A flexible carrying strap lies along a round cover. This part holds the strap's upper end and frames the power button. Heights are from the cover's face, y from the cover's centre.

1. The cover is 181 mm across. It has round seats 5.1 mm wide and 0.8 mm deep at (±7, 57) and (0, 84), each with a 2.5 mm hole for a screw from behind.
2. The strap is 32 mm wide, ends at y 50.3 and has its top at 4.7 mm. Its tongue, 27 mm wide and 3 mm thick, lies 0.2 mm above the cover and slides 7 mm. Two slots 5.2 mm wide run along y through it, at x ±7.
3. The button is 18 mm across at y 70, with its face at 7 mm. Its 20.4 mm flange has its upper side at 5.4 mm and must be kept in.
4. The strap pulls with 115 N along y and 75 N outward.
5. It is seen and touched with wet hands. 30,000 a year.

Seen from outside this is a smooth lid, so most of its work is done by posts underneath. It is moulded in ABS and painted satin.

Three posts, 4.8 mm across at the tip, sink 0.8 mm into the cover's seats. The two at x ±7 pass through the strap's slots and stop it: 115 N on two posts, each bearing on 4.8 x 3 mm, is 4 MPa. The seats take this pull, so the 2.2 mm screws from behind mainly hold the cap down.

The roof is 1.6 mm thick, which puts its underside on the button's flange. The button's hole is 18.4 mm, a gap of 0.2 mm all round. The mouth for the tongue leaves 0.2 mm above it and about 0.3 mm at each side, so it slides freely. The cap is as wide as the strap, and its front edge is bevelled at 45 degrees down to the strap's top, so no step catches the hand.

The model, in FreeCAD:

```python
"""Upper cap. The cover's face is at z = 63, and its centre at x = 0, y = 0."""

import math
import FreeCAD as App
import Part
from FreeCAD import Vector

RIB_DRAFT = 0.5
SMALL_PILOT = 1.7
SMALL_BOSS = 4.8
COVER_Z = 63
HANDLE_Z = 70
HANDLE_L, HANDLE_W, CAP_WALL, CAP_BREAK = 178, 32, 1.6, 0.7
CAP_CENTRE = (HANDLE_L - HANDLE_W) / 2
UPPER_CAP_Y = 50.5
UPPER_NOSE = 2.2
UPPER_POSTS = [(-7, 57), (7, 57), (0, 84)]
POST_SINK = 0.8
STRAP_Z = 63.2
TONGUE_W = 27
TONGUE_T = 3
BUTTON_Y = 70
BUTTON_D = 18


def lean(height, draft):
    return abs(height) * math.tan(math.radians(draft))


def rectangle(width, length, y, z):
    x0, x1 = -width / 2, width / 2
    y0, y1 = y - length / 2, y + length / 2
    return Part.makePolygon([Vector(x0, y0, z), Vector(x1, y0, z), Vector(x1, y1, z), Vector(x0, y1, z), Vector(x0, y0, z)])


def cone(places, z0, z1, d0, d1):
    (z0, d0), (z1, d1) = sorted([(z0, d0), (z1, d1)])
    if d0 == d1:
        return [Part.makeCylinder(d0 / 2, z1 - z0, Vector(x, y, z0)) for x, y in places]
    return [Part.makeCone(d0 / 2, d1 / 2, z1 - z0, Vector(x, y, z0)) for x, y in places]


def post(body, places, root, tip, d, draft=RIB_DRAFT):
    """Round posts that measure d at the tip."""
    return body.multiFuse(cone(places, root, tip, d + 2 * lean(tip - root, draft), d)).removeSplitter()


def bore(body, places, mouth, floor, d, draft=0, lead=0):
    """Cored holes that measure d at the mouth, with a lead-in chamfer."""
    for tool in cone(places, mouth, floor, d, d - 2 * lean(floor - mouth, draft)):
        body = body.cut(tool)
    if lead:
        for tool in cone(places, mouth, mouth + math.copysign(2 * lead, floor - mouth), d + 2 * lead, d - 2 * lead):
            body = body.cut(tool)
    return body.removeSplitter()


def handle_end(y, width, z):
    """The outline of the cap or its hollow: square at y and half round at the handle's end."""
    side = width / 2
    a, b = Vector(-side, CAP_CENTRE, z), Vector(-side, y, z)
    c, d = Vector(side, y, z), Vector(side, CAP_CENTRE, z)
    return Part.Wire([
        Part.LineSegment(a, b).toShape(),
        Part.LineSegment(b, c).toShape(),
        Part.LineSegment(c, d).toShape(),
        Part.Arc(d, Vector(0, CAP_CENTRE + side, z), a).toShape(),
    ])


def cap(y, nose, posts):
    sections = [
        handle_end(y + inset, HANDLE_W - 2 * inset, z)
        for z, inset in ((COVER_Z, 0), (HANDLE_Z - CAP_BREAK, 0.12), (HANDLE_Z, CAP_BREAK))
    ]
    piece = Part.makeLoft(sections, True, True)

    corners = [(y - 1, HANDLE_Z - nose - 1), (y + nose + 1, HANDLE_Z + 1), (y - 1, HANDLE_Z + 1)]
    outline = Part.makePolygon([Vector(-HANDLE_W, v, w) for v, w in corners + corners[:1]])
    piece = piece.cut(Part.Face(outline).extrude(Vector(2 * HANDLE_W, 0, 0)))

    ceiling = HANDLE_Z - CAP_WALL
    inset = lean(ceiling - COVER_Z, 1)
    hollow_y, hollow_w = y + nose + 0.6, HANDLE_W - 2 * CAP_WALL
    hollow = Part.makeLoft([
        handle_end(hollow_y, hollow_w, COVER_Z),
        handle_end(hollow_y + inset, hollow_w - 2 * inset, ceiling),
    ], True, True)
    piece = piece.cut(hollow)

    tongue_top = STRAP_Z + TONGUE_T + 0.2
    inset = lean(tongue_top - COVER_Z, 1)
    tongue = Part.makeLoft([
        rectangle(TONGUE_W + 0.6, 8, y, COVER_Z),
        rectangle(TONGUE_W + 0.6 - 2 * inset, 8 - 2 * inset, y, tongue_top),
    ], True, True)
    piece = piece.cut(tongue).removeSplitter()

    piece = post(piece, posts, ceiling, COVER_Z - POST_SINK, SMALL_BOSS)
    return bore(piece, posts, COVER_Z - POST_SINK, ceiling, SMALL_PILOT, RIB_DRAFT, lead=0.2)


upper = cap(UPPER_CAP_Y, UPPER_NOSE, UPPER_POSTS)
upper = bore(upper, [(0, BUTTON_Y)], HANDLE_Z, HANDLE_Z - CAP_WALL, BUTTON_D + 0.4, lead=0.2)

result = upper
Part.show(result)
```
